Inside a robot joint the thin steel cup of a strain wave gear is bolted to an output hub, and a bearing's inner ring, Ø60 in the bore and bonded on that hub, needs a back-up that stops it creeping off; 180 are needed a year. The hub's end and the ring's end lie in one plane, and the cup's Ø42 boss has to stand 2 mm from it. On the common axis there is a Ø20 tube, eight M5 screws on Ø31 and two Ø4 pins opposite each other on Ø35, midway between screws; the pins carry the torque, the bond takes any tilting moment, the side push on the ring is at most 270 N, the bearing's outer ring begins at Ø75, and all of it runs in grease.

The gap is a flat ring 2 mm thick, so I cut it by laser from 2 mm 304 sheet. It needs no coating that could flake into the gear's grease, and tumbling takes off the burr, so it lies flat under the boss.

The outside is Ø70. That covers 5 mm of the inner ring all round and stays 2.5 mm short of the outer ring, which turns against it. A push of 270 N bends the rim, which is free for 9 mm between boss and ring, with 6 x 270 x 9 / (π x 42 x 2²) ≈ 28 MPa.

The bore is Ø20.4, clear of the tube. The screw holes are Ø5.5. The pin holes are Ø4.3, so the pins pass freely and take the torque straight from cup to hub; the washer is only clamped. The narrowest web, between a pin hole and a screw hole, is 1.8 mm.

The model, in build123d:

```python
"""Large cup washer. Lies under the cup's boss, and keeps the output bearing's bonded inner ring on its hub.
It is drawn where it stands in the joint: the hub's end is at z = -41, and the cup lies toward +z."""

import math
from collections import namedtuple
from types import SimpleNamespace
from build123d import *

DECK_BOTTOM = 204
TOP_T = 4
ARM_PLATE = (296, 144, 18)
TOP_Z = DECK_BOTTOM + TOP_T
ARM_Y, SHOULDER_HEIGHT, UPPER_ARM, FOREARM, ELBOW_OFFSET, FLANGE_OFFSET = -339, 122, 408, 376, 118, 94
BASE_ANGLE = -5
FOREARM_ANGLE = 24
WRIST_ANGLE = 6
JOINT_GAP = 0.5
FIT = 0.04
BOARD_T = 1.6
BOARD_POST = 15
SEAT_CORNER = 3
TUBE_PRESS = 0.015
TUBE_LIP = 1.5
ROOT_REACH = 63
Plug, Row = namedtuple("Plug", "what socket plug grams pins pegs", defaults=(None,)), namedtuple("Row", "count pitch behind hole", defaults=(None,))
XT30 = Plug("XT30PW, 2 x 15 A, 30 A peak", (14.8, 10.2, 5.2), (7, 10.2, 5.2), 2.5, Row(2, 5, 13.1, 1.9), Row(2, 11, 3.1, 1))
MR30 = Plug("MR30PW, 3 x 15 A, 30 A peak", (14.6, 11.9, 5.2), (9, 11.9, 5.2), 3.5, Row(3, 3.5, 13.1, 1.9), Row(2, 13, 3.1, 1))
MICRO_FIT = Plug("Micro-Fit 43650, latching, 2 x 8.5 A", (9.9, 9.7, 5.6), (7.7, 6.9, 8.4), 1.2, Row(2, 3, 8.9, 1), Row(1, 0, 4.6, 3))
NANO_FIT = Plug("Nano-Fit 105313, latching, 3 x 8 A", (11.5, 8.4, 4.6), (8, 8, 7), 1.2, Row(3, 2.5, 10.4, 1.2), Row(2, 5, 3.2, 1.7))
PICO_LOCK_3 = Plug("Pico-Lock 504050, latching, 3 x 3 A", (6.6, 8.3, 2), (2.5, 7, 2), 0.2, Row(3, 1.5, 6.1))
PICO_LOCK_2 = Plug("Pico-Lock 504050, latching, 2 x 3 A", (6.6, 6.8, 2), (2.5, 5.5, 2), 0.2, Row(2, 1.5, 6.1))


def joint_size(**sizes):
    """A joint module about z, its cap toward +z and its branch toward +x; the heights of its stack follow from its sizes."""
    m = SimpleNamespace(**sizes)
    m.nose = m.front - m.ring_t - JOINT_GAP
    m.pitch = m.branch - m.nose
    m.crb_back = m.front + m.crb[2]
    m.cup_z = m.crb_back + 2
    m.spline_back = m.cup_z + m.cup_length
    m.spline_z = m.spline_back - m.spline_w
    m.web_z = m.spline_z - m.web_t
    m.barrel_top = m.spline_back + 2.5
    m.floor_z = m.spline_back + m.can_floor
    m.stack_z = m.floor_z + 1 + m.winding
    m.can_top = m.stack_z + m.stack + m.winding + 2.5
    m.rear_top = m.can_top + 2.5
    m.wave_back = m.floor_z - m.ball[2] - 2.5
    m.wave_front = m.spline_z - 7
    m.shaft_front = m.wave_front - m.tube_seal[2]
    m.board_z = m.rear_top + BOARD_POST
    m.shaft_top = m.board_z - 2
    m.hub_d = m.ball[0] - 1
    m.flats = m.hub_d - 1.5
    m.track_bore = m.hub_d - 2
    m.tube_z = m.front - 3
    m.tube_foot = m.tube_z + TUBE_LIP
    m.tube_seat = m.tube_d - FIT - TUBE_PRESS
    m.track_z = m.board_z + BOARD_T + 2
    m.tube_top = m.track_z + 4.7
    m.land_r = m.branch_r - 1
    m.seat_r = m.socket_d / 2 + 2.4
    m.seat_width = 1.7 * m.radial[0] + 1 + 2 * SEAT_CORNER
    return m


LARGE = joint_size(
    name="Large", r=55, front=-54, ring_t=5, end=62, crown=5, edge=13, seam=31, slant=23, branch=65, branch_r=52.5, blend=3, cap_screw_z=31, scoop=(8, 1.5, 28), collar=11,
    bore_r=50.5, lip_r=44.5, cap_wall=2.5, cap_screw=(2.9, 9.5), tab_r=44, socket_d=90, socket=9, throat_r=37, dowel_r=41, radial=(4, 10, 12), hollow_r=30,
    crb=(60, 90, 13), seal=(70, 78, 4), ring_r=49.75, ring_screw=(3, 8, 8),
    ratio=120, spline_d=85, spline_w=10, spline_pcd=75, spline_screw=(4, 25, 12), teeth_d=63.5, cup_length=32, boss=(42, 5), cup_pcd=31, cup_screw=(5, 25, 8), cup_pin=(4, 12, 17.5), web_t=8,
    stator_d=70, stack=18, winding=5, gap_d=51, rotor_bore=40, can_r=43, flange_r=42, can_floor=4, post_r=39, post_m=3, ball=(30, 42, 7), shaft_bore=22,
    tube_d=20, tube_wall=1, tube_seal=(20, 26, 4), pin_angle=0, cone_angle=270,
    brake_r=30.3, brake_screw_r=26.5, lead_r=32.3, lead_angle=-64, lead_slot=10, brake_lead_angle=115, track_r=18, board_r=49, board_flat=34, core=2.4, phase_core=2.4, tails={},
    plugs={"bus": (XT30, (-45, 9.5, 27.8), (-60, -22, -27)), "signal": (PICO_LOCK_3, (0, 30.5, -7), (180, -26, 18)), "motor": (MR30, (0, -6.5, -38.3)), "brake": (PICO_LOCK_2, (180, 6, -40))})
SMALL = joint_size(
    name="Small", r=35, front=-46, ring_t=4.5, end=53, crown=2, edge=8, seam=24, slant=20, branch=45, branch_r=33.5, blend=2, cap_screw_z=23, scoop=(5, 1, 16), collar=3,
    bore_r=31.5, lip_r=31.5, cap_wall=2, cap_screw=(2.2, 6.5), tab_r=26.5, socket_d=54, socket=8, throat_r=20, dowel_r=23.5, radial=(3, 8, 12), hollow_r=16,
    crb=(30, 55, 10), seal=(38, 46, 4), ring_r=31.2, ring_screw=(2.5, 8, 8),
    ratio=100, spline_d=50, spline_w=6, spline_pcd=44, spline_screw=(3, 16, 6), teeth_d=35.6, cup_length=24.5, boss=(24, 3), cup_pcd=18, cup_screw=(3, 20, 6), cup_pin=(3, 10, 9), web_t=5,
    stator_d=50, stack=8, winding=4, gap_d=35, rotor_bore=26, can_r=29.5, flange_r=29.5, can_floor=6.5, post_r=27.3, post_m=2.5, ball=(17, 26, 5), shaft_bore=11,
    tube_d=10, tube_wall=0.5, tube_seal=(10, 14, 3), pin_angle=90, cone_angle=0,
    brake_r=20.8, brake_screw_r=17.6, lead_r=22.8, lead_angle=158, lead_slot=7, brake_lead_angle=130, track_r=10.5, board_r=31.2, board_flat=23, core=1.8, phase_core=1.5, tails={"bus": (-16, 2.5), "signal": (16.5, -13.5)},
    plugs={"bus": (MICRO_FIT, (-45, 5, 18.4)), "signal": (PICO_LOCK_3, (0, 20, -6.5)), "motor": (NANO_FIT, (103, 1, 25.6)), "brake": (PICO_LOCK_2, (180, 5, -25))})
ROOT_DEPTH = ELBOW_OFFSET + LARGE.nose
FOOT_Z = TOP_Z + ARM_PLATE[2]
FOOT_HEIGHT = SHOULDER_HEIGHT + LARGE.nose
FLANGE_LENGTH = FLANGE_OFFSET + SMALL.nose
DOWN = (Align.CENTER, Align.CENTER, Align.MAX)
PITCH = {2: 0.4, 2.5: 0.45, 3: 0.5, 4: 0.7, 5: 0.8, 6: 1, 8: 1.25}
CLEAR = {2.5: 2.9, 3: 3.4, 4: 4.5, 5: 5.5, 6: 6.6, 8: 9}
Holes = namedtuple("Holes", "name places d depth kind blind counterbore countersink", defaults=("drill", False, None, None))


def sin(angle):
    return math.sin(math.radians(angle))


def cos(angle):
    return math.cos(math.radians(angle))


def axial(points, z, way=-1):
    return [(Vector(x, y, z), Vector(0, 0, way)) for x, y in points]


def bolt_circle(r, count, z, start=0, way=-1):
    return axial([(r * cos(start + 360 * k / count), r * sin(start + 360 * k / count)) for k in range(count)], z, way)


def heads(places, sunk=0):
    """Where the screws of these holes bear."""
    return [Plane(p + d * sunk, z_dir=-d).location for p, d in places]


def pilot(holes):
    """Diameter and depth of the drill that goes before a tap or reamer."""
    if holes.kind == "tap":
        return round((holes.d - PITCH[holes.d]) * 20 + 0.01) / 20, holes.depth + 2 * PITCH[holes.d] * holes.blind
    return (round(holes.d - 0.21, 1), holes.depth + 0.8 * holes.blind) if holes.kind == "ream" else (holes.d, holes.depth)


def drill(*patterns):
    """Cuts patterns of holes into the part that is being built."""
    for holes in patterns:
        with Locations(*heads(holes.places)):
            Cylinder(holes.d / 2, holes.depth, align=DOWN, mode=Mode.SUBTRACT)
            if holes.blind and holes.kind != "drill":
                Cylinder(pilot(holes)[0] / 2, pilot(holes)[1], align=DOWN, mode=Mode.SUBTRACT)
            if holes.counterbore:
                Cylinder(holes.counterbore[0] / 2, holes.counterbore[1], align=DOWN, mode=Mode.SUBTRACT)
            if holes.countersink:
                Cone(holes.d / 2, holes.countersink / 2, (holes.countersink - holes.d) / 2, align=DOWN, mode=Mode.SUBTRACT)


def chamfered(profile):
    """The corners (r, z) of a turned profile; a third number is the chamfer at that corner."""
    out = []
    for before, here, after in zip(profile[-1:] + profile[:-1], profile, profile[1:] + profile[:1]):
        if len(here) == 2:
            out.append(here)
            continue
        for other in (before, after):
            f = here[2] / math.dist(here[:2], other[:2])
            out.append((here[0] + (other[0] - here[0]) * f, here[1] + (other[1] - here[1]) * f))
    return out


def half_section(profile):
    return Plane.XZ * Face(Wire.make_polygon(chamfered(profile)))


def band_section(inner, outer, low, high):
    return half_section([(inner, low), (outer, low), (outer, high), (inner, high)])


def branch_frame(m):
    return Pos(m.branch, 0, 0) * Rot(0, 90, 0)


def cup_screws(m, z, direction=-1):
    return bolt_circle(m.cup_pcd / 2, m.cup_screw[2], z, 0, direction)


def cup_pins(m, z):
    return bolt_circle(m.cup_pin[2], 2, z, 180 / m.cup_screw[2])


def cup_washer_holes(m):
    return [Holes("cup screws", cup_screws(m, m.cup_z), CLEAR[m.cup_screw[0]], m.cup_z - m.crb_back), Holes("cup pins", cup_pins(m, m.cup_z), m.cup_pin[0] + 0.3, m.cup_z - m.crb_back)]


FOOT_SOCKET = Pos(0, 0, FOOT_HEIGHT)
ROOT_OUTLET = Pos(ROOT_REACH, 0, -ROOT_DEPTH) * Rot(0, 90, 0)
FLANGE_SOCKET = Pos(0, 0, -FLANGE_LENGTH) * Rot(180, 0, 0)
ARM_AT = Pos(0, ARM_Y, FOOT_Z)
J1 = ARM_AT * Pos(0, 0, SHOULDER_HEIGHT) * Rot(0, 0, BASE_ANGLE)
J2 = J1 * Pos(LARGE.pitch, 0, 0) * Rot(0, 90, 0) * Rot(0, 0, 180)
J3 = J2 * Pos(UPPER_ARM, 0, 0) * Rot(0, 0, 180)
ROOT = J3 * Pos(0, 0, LARGE.nose) * Rot(0, 0, -FOREARM_ANGLE)
J4 = ROOT * Pos(FOREARM, 0, -ROOT_DEPTH) * Rot(0, 180, 0)
J5 = J4 * Pos(0, 0, -SMALL.pitch) * Rot(0, 0, -FOREARM_ANGLE) * Rot(0, -90, 0)
J6 = J5 * Pos(0, 0, -SMALL.pitch) * Rot(0, 0, -90 - WRIST_ANGLE) * Rot(0, -90, 0)
TOOL = J6 * Pos(0, 0, -FLANGE_OFFSET) * Rot(180, 0, 0) * Rot(0, 0, 90)
LARGE.frames, SMALL.frames = [J1, J2, J3], [J4, J5, J6]
LARGE.sockets = [ARM_AT * FOOT_SOCKET, J1 * branch_frame(LARGE), ROOT, J2 * branch_frame(LARGE), J3 * branch_frame(LARGE)]
SMALL.sockets = [J5 * branch_frame(SMALL), J6 * branch_frame(SMALL), TOOL * FLANGE_SOCKET, J4 * branch_frame(SMALL), ROOT * ROOT_OUTLET]
for size in (LARGE, SMALL):
    size.outputs = [socket * Pos(0, 0, -size.nose) for socket in size.sockets[:3]]
m = LARGE

with BuildPart() as washer:
    revolve(band_section(m.tube_d / 2 + 0.2, m.seal[0] / 2, m.crb_back, m.cup_z), Axis.Z)
    drill(*cup_washer_holes(m))

result = washer.part
```
